- Where a robot's cable harness enters the elbow, there is a hand hole. This part closes it and holds the harness's gland.
- Datum: the hand hole's centre. The hole is 80 wide and 108 high, in a raised pad 104 × 132.
- The pad has M4 threads at (±46, ±60) and (±46, 0), and a foam gasket lies on it.
- The gland is a split M50 × 1.5 type on the same centre, with a lock nut 56 across flats inside. The gland needs a 50.5 mm hole. The harness's largest plug, 39 × 25 mm in section, must pass this hole and the lock nut, which is not split.
- Load: pull and bending from a sleeved harness 28 mm thick, which flexes at each elbow movement.
- Dust and splashes, IP54.
- It is taken off to reach the plugs. 400 a year.

This cover is both a lid and the harness's anchor, so it must stay flat while the loop tugs at its middle. A 3 mm plate of S235 does this without ribs. It is laser-cut, deburred and painted.

The outline follows the pad, 104 × 132 mm with 6 mm corners, and gives the gasket a land of 12 mm on every side. Six 4.5 mm holes match the threads. The pair at mid-height halves the long gap between screws from 120 to 60 mm, close to where the gland pulls.

The central hole is 50.5 mm. It clears the gland's thread and lets the ready-made plugs through before the split gland closes round the cables. The largest plug is 46.3 mm across its corners, so it also passes the lock nut's bore of 48.4 mm. The lock nut measures 65 mm across its corners and so turns freely inside the 80 mm hand hole.

CAD program (FreeCAD, mm):

```python
"""Side cover."""

import FreeCAD as App
import Part
from FreeCAD import Vector

CLEARANCE = {3: 3.4, 4: 4.5, 5: 5.5, 6: 6.6, 8: 9, 10: 11, 12: 13.5, 16: 18}


def corners(wide, high):
    return [(u * wide / 2, v * high / 2) for u, v in ((1, 1), (-1, 1), (-1, -1), (1, -1))]


GLAND_HOLE = 50.5
SIDE_COVER = (104, 132, 3)
SIDE_SPOTS = corners(92, 120) + [(46, 0), (-46, 0)]


def oblong(wide, high, thick, radius):
    block = Part.makeBox(wide, high, thick, Vector(-wide / 2, -high / 2, 0))
    upright = [e for e in block.Edges if e.BoundBox.ZLength > thick / 2]
    return block.makeFillet(radius, upright)


def drill(across, thick, spot=(0, 0)):
    return Part.makeCylinder(across / 2, thick + 2, Vector(*spot, -1))


def side_cover():
    thick = SIDE_COVER[2]
    holes = [drill(CLEARANCE[4], thick, spot) for spot in SIDE_SPOTS]
    holes.append(drill(GLAND_HOLE, thick))
    return oblong(*SIDE_COVER, 6).cut(holes)


result = side_cover()
Part.show(result)
```
